One long side of a track frame, this wall holds three roller shafts at x = -285, -36 and 141 mm, 103 mm above the ground; their 14 mm threaded ends enter from below, their shoulders meet the wall's inner face 57.2 mm from the track's centre plane, and each end may load it with 3.2 kN. Above, it joins a folded cap whose inner face is also 57.2 mm from that plane and which reaches down to z = 201, with its roof's underside at z = 232; two 133 x 112 mm beam mounts are welded outside at (-296, 180) and (142, 180), an end plate closes the frame at x = 208.5, and guides for the track tensioner must be carried forward to x = -490. The track turns round (-432, 165), its inside at a radius of 107 mm, and can shift 20 mm rearward; 300 walls a year, in mud.

Shaft shoulders and cap share one plane, so the wall must lie outside it below and inside it above. I joggle it inward by its own thickness, 4.76 mm, between z = 175 and 191. The joggle slopes at only 20°, so two ordinary air bends form it and no special die is needed. Its top at z = 223 laps 22 mm behind the cap, which gives a straight fillet seam.

The sheet is laser-cut S355. A shaft end bears on it with 3.2 kN / (14 × 4.76) = 48 MPa, so thicker plate would only add mass. The slots are 14.4 mm wide, open below, and end at z = 110, where the shaft's end rests.

The lower front corner is clipped by 50 x 32 mm. Uncut, it would lie 113 mm from the track's turning centre at full shift, past the 107 mm where the rubber begins.

The model, in FreeCAD:

```python
"""Left inner wall."""

import math
import FreeCAD as App
import Part
from FreeCAD import Vector

T5 = 4.76
ROLLER_XS = (-285, -36, 141)
ROLLER_Z = 103
FRAME_FRONT = -493
FRAME_REAR = 208.5
FRAME_HALF = 62
FRAME_BOTTOM = 86
BEND_R = 7
WALL_TOP = 223
JOGGLE_Z = 175
JOGGLE_ANGLE = 20
JOGGLE_FLAT = (T5 - (2 * BEND_R + T5) * (1 - math.cos(math.radians(JOGGLE_ANGLE)))) / math.sin(math.radians(JOGGLE_ANGLE))
NOSE_L, NOSE_H = 50, 32
AXLE_SLOT = 14.4  # open below, behind each washer
STUD_D = 14


def polar(r, degrees):
    return r * math.cos(math.radians(degrees)), r * math.sin(math.radians(degrees))


def wall_cutouts():
    """What is cut from a wall: the nose and the rollers' slots."""
    y = -2 * FRAME_HALF
    through = Vector(0, 4 * FRAME_HALF, 0)
    nose = Part.makePolygon([
        Vector(FRAME_FRONT, y, FRAME_BOTTOM),
        Vector(FRAME_FRONT + NOSE_L, y, FRAME_BOTTOM),
        Vector(FRAME_FRONT, y, FRAME_BOTTOM + NOSE_H),
        Vector(FRAME_FRONT, y, FRAME_BOTTOM),
    ])
    cuts = [Part.Face(nose).extrude(through)]

    slot_top = ROLLER_Z + STUD_D / 2
    for x in ROLLER_XS:
        a = Vector(x - AXLE_SLOT / 2, y, FRAME_BOTTOM - AXLE_SLOT)
        b = Vector(x - AXLE_SLOT / 2, y, slot_top - AXLE_SLOT / 2)
        c = Vector(x + AXLE_SLOT / 2, y, slot_top - AXLE_SLOT / 2)
        d = Vector(x + AXLE_SLOT / 2, y, FRAME_BOTTOM - AXLE_SLOT)
        slot = Part.Wire([
            Part.LineSegment(a, b).toShape(),
            Part.Arc(b, Vector(x, y, slot_top), c).toShape(),
            Part.LineSegment(c, d).toShape(),
            Part.LineSegment(d, a).toShape(),
        ])
        cuts.append(Part.Face(slot).extrude(through))
    return cuts


facing = 1

r, (cos, sin) = BEND_R + T5 / 2, polar(1, JOGGLE_ANGLE)
middle, kink = FRAME_HALF - T5 / 2, r * math.tan(math.radians(JOGGLE_ANGLE / 2))
start, rise = JOGGLE_Z + kink, (JOGGLE_FLAT + 2 * kink) * cos


def bend(y, z, radius, angles):
    """Three points of a bend about y, z."""
    points = []
    for angle in angles:
        dy, dz = polar(radius, angle)
        points.append(Vector(FRAME_FRONT, facing * (y + dy), z + dz))
    return points


def wall_side(offset):
    """One side of the wall's section, offset outward from its middle, from the bottom up."""
    bottom = Vector(FRAME_FRONT, facing * (middle + offset), FRAME_BOTTOM)
    lower = bend(middle - r, JOGGLE_Z, r + offset, (0, JOGGLE_ANGLE / 2, JOGGLE_ANGLE))
    upper = bend(middle - T5 + r, start + rise + kink, offset - r, (JOGGLE_ANGLE, JOGGLE_ANGLE / 2, 0))
    top = Vector(FRAME_FRONT, facing * (middle - T5 + offset), WALL_TOP)
    edges = [
        Part.LineSegment(bottom, lower[0]).toShape(),
        Part.Arc(*lower).toShape(),
        Part.LineSegment(lower[2], upper[0]).toShape(),
        Part.Arc(*upper).toShape(),
        Part.LineSegment(upper[2], top).toShape(),
    ]
    return edges, bottom, top


outer, outer_bottom, outer_top = wall_side(T5 / 2)
inner, inner_bottom, inner_top = wall_side(-T5 / 2)
top_edge = Part.LineSegment(outer_top, inner_top).toShape()
bottom_edge = Part.LineSegment(inner_bottom, outer_bottom).toShape()
section = Part.Wire(outer + [top_edge] + inner[::-1] + [bottom_edge])
wall = Part.Face(section).extrude(Vector(FRAME_REAR - FRAME_FRONT, 0, 0))
wall = wall.cut(wall_cutouts()).removeSplitter()

result = wall
Part.show(result)
```
